- Two of these, back to back, form an upright radiator panel. Hot transformer oil enters at the top and sinks through it.
- Headers: two horizontal pipes, 88.9 mm outside, axes 1000 mm apart, square to the panel. Each has a port facing the panel, 6 mm wide along the pipe and 51 mm across it.
- Panels follow each other every 45 mm along the pipes, with air rising between them.
- Room: 435 mm to each side of the pipes' axes.
- Heat: 125 W a panel, with the oil at most 60 K above the air.
- Pressure: 45 kPa inside, or 20 kPa of vacuum.
- Outdoors, -45 to +40 °C, oil-tight for decades.
- Volume: 15,600 halves a year.

At 15,600 a year a press die pays, so each half is stamped from 1.2 mm DC01, a soft steel that draws and welds well. The shape is symmetrical both ways, so one die makes both sides of a panel.

A panel of 420 x 960 mm has 0.81 m² of face. Neighbouring panels radiate mostly to each other, which leaves little but free convection. At an assumed 4 W/m²K, 125 W needs 125/(0.81 × 4) = 39 K between the oil's mean and the air, under the 60 K allowed at its hottest; a heat run must confirm it.

The oil space is 3.6 mm deep in each half, inside a flat rim 10 mm wide for the seam weld. Twelve upright grooves return to the joint plane and part it into 13 ways. Their 6 mm lands meet those of the other half, so the skins can be tied there. The widest free strip, 47 mm past the grooves' ends, sees 0.045 × 47²/(2 × 1.2²) = 35 MPa.

Round notches fit the pipes and cut through the rim, which opens the oil space to the ports.

CAD program (CadQuery, mm):

```python
"""Panel half, drawn lying flat: y is its height, z = 0 the joint plane, and the origin lies midway between the pipes' axes.
HEADER_ZS are the heights of these axes above the transformer's pad."""

from math import atan2, tan
import cadquery as cq

HEADER_ZS = (180, 1180)
HEADER_D = 88.9
PANEL_W, PANEL_T, PANEL_DEPTH, PANEL_SEAM, PANEL_SLOPE = 420, 1.2, 3.6, 10, 6
PANEL_H, PANEL_Z = 960, sum(HEADER_ZS) / 2
PANEL_NOTCHES = [(0, z - PANEL_Z) for z in HEADER_ZS]
GROOVES, GROOVE_PITCH, GROOVE_L, GROOVE_R, PILLOW_R = 12, 31, 840, 3, 36

PANEL_GROW = PANEL_T * tan(atan2(PANEL_DEPTH, PANEL_SLOPE) / 2)


def pillow_outline(inset):
    """The panel's rounded outline, drawn in by inset."""
    return (
        cq.Sketch()
        .rect(PANEL_W - 2 * inset, PANEL_H - 2 * inset)
        .vertices()
        .fillet(PILLOW_R - inset)
    )


def panel_pillow(z, grow):
    """One skin of a panel's oil ways, rising from z and fluted by grooves that return to it."""
    base = pillow_outline(PANEL_SEAM - grow)
    top = pillow_outline(PANEL_SEAM + PANEL_SLOPE - grow)
    pillow = (
        cq.Workplane("XY", origin=(0, 0, z))
        .placeSketch(base, top.moved(cq.Location(cq.Vector(0, 0, PANEL_DEPTH))))
        .loft(ruled=True)
    )

    low, high = GROOVE_R - grow, GROOVE_R + PANEL_SLOPE - grow
    groove = (
        cq.Workplane("XY", origin=(0, 0, z))
        .slot2D(GROOVE_L + 2 * low, 2 * low, 90)
        .workplane(offset=PANEL_DEPTH)
        .slot2D(GROOVE_L + 2 * high, 2 * high, 90)
        .loft(ruled=True)
        .val()
    )
    grooves = (
        cq.Workplane("XY")
        .rarray(GROOVE_PITCH, 1, GROOVES, 1)
        .eachpoint(lambda loc: groove.moved(loc))
    )
    return pillow.cut(grooves)


notches = (
    cq.Workplane("XY")
    .pushPoints(PANEL_NOTCHES)
    .circle(HEADER_D / 2)
    .extrude(10, both=True)
)

half = (
    cq.Workplane("XY")
    .box(PANEL_W, PANEL_H, PANEL_T, centered=(True, True, False))
    .union(panel_pillow(PANEL_T, PANEL_GROW))
    .cut(panel_pillow(0, 0))
    .cut(notches)
)

result = half
```
